- Hangs a plastic hopper on a drone's landing leg; four share the load.
- Datum: a point on the leg's axis. The leg is a 20 mm tube, leaning 18.5° with its top toward the hopper, and has a 4.5 mm cross hole at the datum, fore and aft.
- Hopper side: an upright wall 23.6 mm from the datum. An M6 threaded insert sits in it, 32 mm below the datum, with a flange 16 mm wide and 1.5 mm proud.
- The insert may sit up to 1 mm off, up, down or sideways, because the hopper is a moulding.
- Load: 150 N downward in a hard landing, a quarter filled or full, with vibration.
- Fertiliser dust and rain.
- 400 a year.

A leaning tube and an upright wall make an awkward shape to mill, and 400 a year don't pay for a mould. Sintered PA12 gives both angles in one piece, with no tool, and doesn't corrode in fertiliser.

A collar 31 mm across and 28 mm long follows the leg's lean. Its bore is 20.5 mm, for printed tolerance, with a lead-in at both ends. An M4 bolt crosses collar and leg, on flat seats 28 mm apart.

From the collar a 5 mm tab, 22 mm wide, runs down the hopper's side to 43 mm below the datum. Its face stands 20.5 mm from the datum, which leaves room for the insert's flange and a 1.6 mm packing washer. The screw hole is 8 mm for an M6 screw, so it takes up the 1 mm of scatter, and wide washers on both faces cover it. A web 18 mm wide ties tab and collar together, because the load hangs beside the leg and tries to bend the tab away.

The part in OpenSCAD (millimetres):

```openscad
// Hopper hanger. A collar on the leg with a tab down the hopper's side; the origin is on the leg's axis.

$fn = 96;
eps = 0.01;

CLEAR_M4 = 4.5;  // ISO 273 clearance hole
PRINT_SLIP = 0.5;  // play in a printed socket

WIDE_WASHER = [6.4, 18, 1.6];  // ISO 7093, M6
LEG_D = 20;
SPLAY = 18.5;
SKID_X = 338;
SKID_Z = 20;
FITTING_D = 27;
FITTING_L = 28;
PAD_D = 9;
HANGER_Z = 362;
TAB_W = 22;
TAB_T = 5;
TAB_Z = 319;
TAB_BOLT_Z = 330;
TAB_HOLE = 8;  // the wide hole and a packing washer take up the moulding's scatter

function leg_x(z) = SKID_X - (z - SKID_Z) * tan(SPLAY);

BELLY_X = 200;
RIVET_HEAD = 1.5;

face = BELLY_X + RIVET_HEAD + WIDE_WASHER[2] - leg_x(HANGER_Z);
tab_top = 9;
tab_bottom = TAB_Z - HANGER_Z;
tab_r = 8;

module cross_hole(d, z, axis = "Y", length = 200) {
    translate([0, 0, z])
        rotate(axis == "Y" ? [90, 0, 0] : [0, 90, 0])
            cylinder(h = length, d = d, center = true);
}

// A printed socket for a 20 tube, with a lead-in at both ends.
module fitting_bore(length) {
    r = (LEG_D + PRINT_SLIP) / 2;
    cylinder(h = 2 * length, r = r, center = true);
    for (s = [-1, 1])
        rotate([90 + 90 * s, 0, 0])
            translate([0, 0, length / 2 - 1])
                cylinder(h = 1 + eps, r1 = r, r2 = r + 1 + eps);
}

module web() {
    rotate([90, 0, 0])
        linear_extrude(TAB_W - 4, center = true)
            polygon([
                [face, -18], [face + TAB_T, -18], [-4, -12],
                [-10, tab_top], [face, tab_top]
            ]);
}

module tab() {
    translate([face, 0, 0])
        rotate([90, 0, 90])
            linear_extrude(TAB_T)
                hull() {
                    translate([-TAB_W / 2, tab_bottom + tab_r])
                        square([TAB_W, tab_top - tab_bottom - tab_r]);
                    for (s = [-1, 1])
                        translate([s * (TAB_W / 2 - tab_r), tab_bottom + tab_r])
                            circle(tab_r);
                }
}

difference() {
    union() {
        rotate([0, -SPLAY, 0])
            cylinder(h = FITTING_L, r = FITTING_D / 2 + 2, center = true);
        web();
        tab();
    }
    rotate([0, -SPLAY, 0])
        fitting_bore(FITTING_L);
    for (s = [-1, 1])  // flat seats for the bolt
        translate([0, s * (FITTING_D + 1) / 2, 0])
            rotate([-90 * s, 0, 0])
                cylinder(h = 4, r = PAD_D / 2 + 2);
    cross_hole(CLEAR_M4, 0);
    cross_hole(TAB_HOLE, TAB_BOLT_Z - HANGER_Z, "X");
}
```
